This drum takes a rope drive's motion and passes it to a push rod that moves a gripper's elbow. It turns on a 4 mm shaft in two 4 × 9 × 4 mm flanged bearings, between plates whose faces are 8 mm either side of its mid plane. A 7 mm capstan stands parallel to the shaft, 29.5 mm away, and its 0.45 mm rope lies in a groove 0.15 mm deep in it, runs 4.5 to 6.3 mm behind the mid plane, and walks 0.7 mm either way. The rope is drawn up to 30 N a leg, needs tensioning by hand, and must turn the drum about 7 times slower than the capstan. The rod is 6 mm wide and 3 mm thick, lies in the mid plane, and has a 3 mm pin 18 mm from the shaft, which runs in two 3 × 7 × 3 mm flanged bearings. It pushes with up to 108 N. Travel is 120 degrees, and 2 degrees past each end the drum must stop on the rear plate's edge, 8 to 12 mm behind the mid plane. Four a year.

A rim of 25 mm radius leaves 1 mm to the capstan and gives 25.225 / 3.575 = 7.1. It spans 209 degrees, enough for the travel and both rope ends. The rest of the circle is left out, which makes room for the crank.

The rod needs the mid plane, so the rim lies wholly behind it, from 2.2 to 7.5 mm, and the rod passes 0.7 mm clear. The crank is a fork with 2 mm cheeks, 4.4 mm apart, and a bearing in each, so the rod pulls centrally.

The rope's fixed end lies in a pocket behind the rim. At the other end, two lugs guide a sliding block with its tension screw. Two further lugs reach back past the plate's face and are cut to lie on its edge at the end stops.

The piece is milled from 6061-T6. Rim, hub seat and crank seat are cut in one set-up so that the drum runs true, and the crank is forked last. Windows leave spokes and save weight.

The model, in FreeCAD:

```python
"""Small drum. A spoked sector with a forked crank; the push rod works in the fork and passes beside the rim."""

import math
import FreeCAD as App
import Part
from FreeCAD import Vector

CRANK = 18  # shaft to the rod's pin
DIP_RANGE = (-25, 95)
CLEAR = {1.6: 1.8, 2: 2.2, 2.5: 2.7, 3: 3.4, 4: 4.5, 5: 5.5}
LEAD_IN = 0.3
SEAT_FIT = 0.005
CORNER, SHARP = 1.6, 1.1  # inside corners of milled outlines
BASE_BEARING = (4, 9, 4, 10.3, 1)
PIVOT_BEARING = (3, 7, 3, 8.1, 0.8)
BAR_TOP, BAR_BOTTOM = 9, -10
TOWER_BLENDS = (30, 4)
SMALL_R = 25
ROPE_GAP = 1  # between drum and capstan
ELBOW_MOTOR = dict(d=26, capstan=7)
INBOARD = SMALL_R + ROPE_GAP + ELBOW_MOTOR["capstan"] / 2  # shaft to the capstan's axis
SPOKE_PITCH = 45
OVERTRAVEL = 2  # degrees from the end of a range to its stop
ANCHOR_BEND, ANCHOR_RUN = 2, 2.2  # radius of the turn at the rope's fixed end, and from there to the pocket
POCKET_D, POCKET_DEPTH, ROPE_SLOT = 2.5, 2, 1.2
SLIDER = (2.5, 7.5, 4)  # a slice of drawn flat bar
SLIDER_SCREW = 4.3
SMALL_LUGS = ((-4.5, 1), (11.5, 14))
SMALL_SLIDER_Z = -4.1
SMALL_NOTCH, SMALL_SILL, SMALL_HOLE_DEPTH = 5.6, 3, 16.5
SMALL_ARC = (76, 285)
SMALL_RIM_T, SMALL_BACK = 2.5, -7.5
SMALL_SPOKE_W = 3.5
FORK_GAP, CHEEK_T = 2.2, 2  # mid plane to the crank's cheeks, and their thickness
CHEEK_OUT = FORK_GAP + CHEEK_T
HUB_R, HUB_Z, HUB_DISC_R = 6.5, 6, 10
EYE_R, CRANK_ROOT = 5.5, 7
RIM_STOP_ARC, SMALL_STOP_Z = (228, 252), -11  # stop lug on the rim, and the ends of both lugs
SMALL_ANCHOR = 270  # the rope's fixed end turns in from the rim here
ANCHOR_PAD = (268, 18.5)  # the rim thickens round the pocket: from this angle, to this radius
ORIGIN = Vector(0, 0, 0)
UP = Vector(0, 0, 1)
DOWN = Vector(0, 0, -1)


def polar(r, angle):
    return Vector(r * math.cos(math.radians(angle)), r * math.sin(math.radians(angle)), 0)


def upright_edges(shape):
    return [e for e in shape.Edges if e.BoundBox.XLength < 0.01 and e.BoundBox.YLength < 0.01]


def patch(corners, z, height):
    face = Part.Face(Part.makePolygon(corners + corners[:1]))
    return face.extrude(Vector(0, 0, height)).translated(Vector(0, 0, z))


def sector(r, start, end, z, height):
    """An arc about the origin, closed through its centre."""
    arc = Part.makeCircle(r, ORIGIN, UP, start, end)
    sides = [Part.makeLine(polar(r, end), ORIGIN), Part.makeLine(ORIGIN, polar(r, start))]
    face = Part.Face(Part.Wire([arc] + sides))
    return face.extrude(Vector(0, 0, height)).translated(Vector(0, 0, z))


def tangent_frame(r, angle):
    """X along a rope that leaves a rim clockwise at that angle, Y outward."""
    return App.Placement(polar(r, angle), App.Rotation(UP, angle - 90))


def spot(frame, x, y):
    return frame.multVec(Vector(x, y, 0))


def seat(x, z, d):
    """A reamed hole from z to -z, with a lead-in at each mouth."""
    r = d / 2
    hole = Part.makeCylinder(r, 2 * z, Vector(x, 0, -z))
    return hole.multiFuse([
        Part.makeCone(r + LEAD_IN, r, LEAD_IN, Vector(x, 0, -z), UP),
        Part.makeCone(r + LEAD_IN, r, LEAD_IN, Vector(x, 0, z), DOWN),
    ])


SMALL_STRUT = tangent_frame(SMALL_R, SMALL_ARC[0])
SMALL_SCREW_Y = SLIDER[1] - SLIDER_SCREW - SMALL_NOTCH
STOP_H = SMALL_BACK - SMALL_STOP_Z


def stop_lug(blank, turn):
    """A drum's lug, faced so that it lies on a base plate's edge when the drum has turned so far, before its rope runs out."""
    bar = Part.makeBox(INBOARD, BAR_TOP - BAR_BOTTOM, STOP_H, Vector(-INBOARD, BAR_BOTTOM, SMALL_STOP_Z))
    motor = Part.makeCylinder(ELBOW_MOTOR["d"] / 2, STOP_H, Vector(-INBOARD, 0, SMALL_STOP_Z))
    plate = bar.fuse(motor).removeSplitter()
    blends = [e for e in upright_edges(plate) if -INBOARD < e.CenterOfMass.x < -1]
    plate = plate.makeFillet(TOWER_BLENDS[1], blends)
    return blank.cut(plate.rotated(ORIGIN, UP, -turn))


def rope_pocket():
    """A slot that curves in from the rim to a round pocket, in which the rope's ferrule lies."""
    base = Vector(0, 0, SMALL_BACK)
    bend = Part.makeCylinder(ANCHOR_BEND + ROPE_SLOT, POCKET_DEPTH, base, UP, 90)
    bend = bend.cut(Part.makeCylinder(ANCHOR_BEND, POCKET_DEPTH, base))
    run = Part.makeBox(ANCHOR_RUN, ROPE_SLOT, POCKET_DEPTH, Vector(-ANCHOR_RUN, ANCHOR_BEND, SMALL_BACK))
    ferrule = Part.makeCylinder(POCKET_D / 2, POCKET_DEPTH, Vector(-ANCHOR_RUN, ANCHOR_BEND + ROPE_SLOT / 2, SMALL_BACK))
    pocket = bend.multiFuse([run, ferrule]).removeSplitter()
    # centre of the rope's turn
    anchor = App.Placement(polar(SMALL_R - ANCHOR_BEND + 0.05, SMALL_ANCHOR), App.Rotation(UP, SMALL_ANCHOR))
    return pocket.transformed(anchor.toMatrix())


(a0, a1), (b0, b1) = SMALL_LUGS
inner, sill = SMALL_R - SMALL_RIM_T, -SMALL_NOTCH - SMALL_SILL

# Spoked plate
disc = Part.makeCylinder(HUB_DISC_R, HUB_Z - FORK_GAP, Vector(0, 0, -HUB_Z))
spokes = [
    Part.makeBox(SMALL_R, SMALL_SPOKE_W, CHEEK_T, Vector(0, -SMALL_SPOKE_W / 2, -CHEEK_OUT)).rotated(ORIGIN, UP, 90 + i * SPOKE_PITCH)
    for i in range(5)
]
windows = sector(inner, 90, 90 + 4 * SPOKE_PITCH, -CHEEK_OUT, CHEEK_T).cut([disc] + spokes)
windows = [w.makeFillet(CORNER, upright_edges(w)) for w in windows.Solids]
plate = sector(SMALL_R, *SMALL_ARC, -CHEEK_OUT, CHEEK_T).cut(windows)
web = patch(
    [spot(SMALL_STRUT, b1, -SMALL_NOTCH), spot(SMALL_STRUT, b1, 0), spot(SMALL_STRUT, 0, 0),
     ORIGIN, Vector(CRANK, 0, 0), Vector(CRANK + EYE_R - 0.5, 2, 0)],
    -CHEEK_OUT, CHEEK_T)

# Rim and the slider's strut
rim_h = -CHEEK_OUT - SMALL_BACK
rim = sector(SMALL_R, *SMALL_ARC, SMALL_BACK, rim_h)
rim = rim.cut(sector(inner, SMALL_ARC[0] - 1, ANCHOR_PAD[0], SMALL_BACK, rim_h))
rim = rim.cut(Part.makeCylinder(ANCHOR_PAD[1], rim_h, Vector(0, 0, SMALL_BACK)))
strut = patch(
    [spot(SMALL_STRUT, x, y) for x, y in ((b1, 0), (0, 0), (a0, -1), (a0, sill), (b1, sill))],
    SMALL_BACK, rim_h)

# Stop lugs
rim_blank = sector(SMALL_R, *RIM_STOP_ARC, SMALL_STOP_Z, STOP_H)
rim_blank = rim_blank.cut(Part.makeCylinder(inner, STOP_H, Vector(0, 0, SMALL_STOP_Z)))
rim_stop = stop_lug(rim_blank, DIP_RANGE[0] - OVERTRAVEL)
strut_blank = Part.makeBox(b1, SMALL_SILL, STOP_H, Vector(0, sill, SMALL_STOP_Z)).transformed(SMALL_STRUT.toMatrix())
strut_stop = stop_lug(strut_blank, DIP_RANGE[1] + OVERTRAVEL)

# Hub and forked crank
hub = Part.makeCylinder(HUB_R, HUB_Z + CHEEK_OUT, Vector(0, 0, -CHEEK_OUT))
eye = Part.Arc(Vector(CRANK, -EYE_R, -CHEEK_OUT), Vector(CRANK + EYE_R, 0, -CHEEK_OUT), Vector(CRANK, EYE_R, -CHEEK_OUT)).toShape()
arm = Part.makePolygon([
    Vector(CRANK, EYE_R, -CHEEK_OUT),
    Vector(0, EYE_R, -CHEEK_OUT),
    Vector(0, -EYE_R, -CHEEK_OUT),
    Vector(CRANK, -EYE_R, -CHEEK_OUT),
])
crank = Part.Face(Part.Wire([eye] + arm.Edges)).extrude(Vector(0, 0, 2 * CHEEK_OUT))
crank = crank.cut(Part.makeBox(SMALL_R, SMALL_R, 2 * FORK_GAP, Vector(CRANK_ROOT, -SMALL_R / 2, -FORK_GAP)))

drum = plate.multiFuse([web, disc, rim, strut, rim_stop, strut_stop, hub, crank]).removeSplitter()

# Notch for the slider, and the hole for its screw
notch = Part.makeBox(b0 - a1, SMALL_NOTCH + 1, -FORK_GAP - SMALL_BACK, Vector(a1, -SMALL_NOTCH, SMALL_BACK))
notch = notch.makeFillet(SHARP, [e for e in upright_edges(notch) if e.CenterOfMass.y < -1])
drum = drum.cut(notch.transformed(SMALL_STRUT.toMatrix()))
screw_hole = Part.makeCylinder(CLEAR[2] / 2, SMALL_HOLE_DEPTH, Vector(b1, SMALL_SCREW_Y, SMALL_SLIDER_Z), Vector(-1, 0, 0))
drum = drum.cut(screw_hole.transformed(SMALL_STRUT.toMatrix()))

drum = drum.cut(seat(0, HUB_Z, BASE_BEARING[1] - SEAT_FIT))
drum = drum.cut(seat(CRANK, CHEEK_OUT, PIVOT_BEARING[1] - SEAT_FIT))
drum = drum.cut(rope_pocket())

result = drum.removeSplitter()
Part.show(result)
```
